- Finger knob with which the wearer sets the strength of a spring-assisted arm.
- It turns an M5 hexagon-head screw: head 8 mm across flats and 3.5 mm high, pointing down. Knob and screw stay together for good.
- The screw's head rests on a thrust bearing 12 mm in diameter, which the knob mustn't rub.
- Torque: 0.35 N m at the stiffest setting, with bare fingers.
- Room: at one of the screws a 20 mm round buffer swings in. Its centre comes to 19.5 mm from the screw's axis, 5.2 mm above the face between head and bearing. When the arm leans far back, two flat bars also pass this knob, one on each side, with 23 mm between them.
- −10 to +50 °C, dirty hands.
- 240 a year.

0.35 N m on a 22 mm knob is 32 N at the rim, which fingers can give if they don't slip. The grip is therefore a star with six hollows, 3 mm deep, and edges rounded to 1 mm. It can't be made wider: between the two bars, 22 mm leaves 0.5 mm on each side.

Above the star the knob narrows to a hub, 15 mm in diameter and 4 mm high. If the full 22 mm ran up to the bearing, it would pass the buffer with only 0.1 mm to spare. The neck opens that gap to more than 2.5 mm.

A hexagon socket, 8.3 mm across flats, takes the screw's head. The flats carry the torque, and 0.15 mm on each side is left for adhesive. The socket is 3.2 mm deep on a 3.5 mm head, so the hub stays 0.3 mm clear of the bearing.

The knob is sintered from PA12 with its socket down. A few hundred a year don't pay for a mould.

The part in FreeCAD (millimetres):

```python
"""Adjusting knob. A star, keyed on the hexagon of an ISO 4017 M5 head; over its thrust bearing the stiffest setting takes 0.35 N m.

Z points down in use; its origin is at the socket's mouth, 0.3 below the face between head and bearing.
"""

import math

import FreeCAD as App
import Part
from FreeCAD import Vector

KNOB = (22, 11)
KNOB_HUB = (15, 4)
BOND = 0.3

height = KNOB[1] - KNOB_HUB[1]
star = Part.makeCylinder(KNOB[0] / 2, height, Vector(0, 0, KNOB_HUB[1]))
notch = Part.makeCylinder(4, height, Vector(KNOB[0] / 2 + 1, 0, KNOB_HUB[1]))
star = star.cut([notch.rotated(Vector(0, 0, 0), Vector(0, 0, 1), 60 * i) for i in range(6)])
corners = [e for e in star.Edges if type(e.Curve) is Part.Line]
star = star.makeFillet(1, corners)

hub = Part.makeCylinder(KNOB_HUB[0] / 2, KNOB_HUB[1])
knob = star.fuse(hub).removeSplitter()

radius = (4 + BOND / 2) / math.cos(math.pi / 6)
points = [
    Vector(radius * math.cos(i * math.pi / 3), radius * math.sin(i * math.pi / 3), 0)
    for i in range(6)
]
hexagon = Part.Face(Part.makePolygon(points + [points[0]]))
knob = knob.cut(hexagon.extrude(Vector(0, 0, 3.2)))

result = knob
Part.show(result)
```
